- Two cables, 7 mm thick and one above the other, wind off a steering drum and roll in a U-shaped loop. Something fixed must keep them on the drum and hold the loop in shape.
- Datum: drum axis on the top face of a steel plate; x towards the loop.
- Drum: two flanges of radius 57.5, turning ±120 degrees. Between them the cables lie from 5 to 19 above the plate.
- Cables: least bend radius 52.5. The centre of the loop's bend travels between x = 84 and x = 196.
- The cables' still ends run back along the +y side and turn upward near x = 40. They must be held just before that.
- M4 threads in the plate at x = 55 and 188, y = ±71.
- Only cable forces act. Nothing may chafe the sheath.
- 400 a year.

What the loop needs is a smooth wall on its outside. I bend one strip of 1.5 mm DC01 into a U: a half round behind the drum and two straight legs.

The inner radius is 59. That leaves 1.5 to the drum's flange, far too little for a 7 mm cable to escape, and lets the loop roll at 55.5, above its limit. The legs end at x = 200, just past the furthest point where the bend begins.

A height of 17 covers both cables in the loop, where they need 14. On the drum they reach up to 19, so the upper one stands 2 above the wall; its widest line, at 15.5, still meets the wall 1 below the rounding of its edge, and the drum's upper flange keeps it down. Four feet, 14 wide, turn outward to the M4 threads, so no screw stands in the cables' path. Reliefs beside each foot keep its bend from pulling the wall out of line.

On the +y leg, two notches at x = 72 and 80 let cable ties pass under the edge. The blank is laser-cut, the edges of its inner face are rounded, the feet are braked, the half round is rolled, and the whole is zinc plated.

The laser leaves sharp edges, and the cables slide past the reliefs, the upper edge and the ends of the legs: that would chafe the sheath. So all edges of the inner face are rounded to 0.5, those of the reliefs and notches too. This is done before the feet are braked, while the blank is flat.

CAD program (build123d, mm):

```python
"""Loop fence."""

from functools import cache
from build123d import *

FENCE_R, FENCE_L, FENCE_H, FENCE_T, FENCE_TABS, FENCE_TAB_W, FENCE_FOOT = 59, 200, 17, 1.5, (55, 188), 14, 18
FENCE_TIES = (72, 80)
FENCE_NOTCH = 1.5
FENCE_ROUND = 0.5  # the cables slide along the inner face
CLEAR = {3: 3.4, 4: 4.5, 5: 5.5, 6: 6.6, 8: 9, 10: 11}
LOW = (Align.CENTER, Align.CENTER, Align.MIN)


def round_at(points, d, z0, z1, mode=Mode.ADD):
    with Locations(*[(x, y, z0) for x, y in points]):
        Cylinder(d / 2, z1 - z0, align=LOW, mode=mode)


def bore(d, z0, z1, points=((0, 0),)):
    round_at(points, d, z0, z1, Mode.SUBTRACT)


def block(x0, x1, y0, y1, z0, z1, mode=Mode.ADD):
    with Locations(((x0 + x1) / 2, (y0 + y1) / 2, (z0 + z1) / 2)):
        Box(abs(x1 - x0), abs(y1 - y0), abs(z1 - z0), mode=mode)


def angle_section(a, b, t, r):
    """A bent strip's section: outer corner at the origin, legs a along x and b along y, inner radius r."""
    with BuildSketch() as sketch:
        Polygon((0, 0), (a, 0), (a, t), (t, t), (t, b), (0, b), align=None)
        fillet(sketch.vertices().sort_by_distance((t, t, 0))[0], r)
        fillet(sketch.vertices().sort_by_distance((0, 0, 0))[0], r + t)
    return sketch.sketch


def flange(corner, leg_a, leg_b, section, length):
    """A length of that section, centred on corner, with its legs along the two directions."""
    normal = Vector(leg_a).cross(Vector(leg_b))
    plane = Plane(Vector(corner) - normal * (length / 2), x_dir=leg_a, z_dir=normal)
    extrude(plane * section, amount=length, dir=normal)


FENCE_SCREWS = [(x, s * (FENCE_R + FENCE_FOOT - 6)) for x in FENCE_TABS for s in (-1, 1)]


@cache
def make_loop_fence():
    """Keeps the cables on their drum while it pays out, and the loop in its shape."""
    t, w = FENCE_T, FENCE_TAB_W
    with BuildPart() as fence:
        with BuildSketch():
            with Locations((FENCE_L, 0)):
                SlotCenterToCenter(2 * FENCE_L, 2 * (FENCE_R + t))
                SlotCenterToCenter(2 * FENCE_L, 2 * FENCE_R, mode=Mode.SUBTRACT)
                Rectangle(2 * FENCE_L, 2 * FENCE_L, align=(Align.MIN, Align.CENTER), mode=Mode.SUBTRACT)
        extrude(amount=FENCE_H)
        for x in FENCE_TABS:  # feet with their reliefs
            block(x - w / 2 - t, x + w / 2 + t, -2 * FENCE_R, 2 * FENCE_R, 0, 3 * t, Mode.SUBTRACT)
            for s in (-1, 1):
                flange((x, s * FENCE_R, 0), (0, s, 0), (0, 0, 1), angle_section(FENCE_FOOT, 4 * t, t, t), w)
        for x in FENCE_TIES:
            block(x - 2.2, x + 2.2, 0, 2 * FENCE_R, 0, FENCE_NOTCH, Mode.SUBTRACT)
        bore(CLEAR[4], 0, t, FENCE_SCREWS)
        cut = fence.faces().filter_by(Axis.X) + fence.faces().filter_by(Axis.Z)
        inner = lambda p: abs(Vector(min(p.X, 0), p.Y, 0).length - FENCE_R) < 0.01
        fillet([e for face in cut for e in face.edges() if inner(e @ 0.5)], FENCE_ROUND)  # all cut edges of the inner face
    return fence.part


result = make_loop_fence()
```
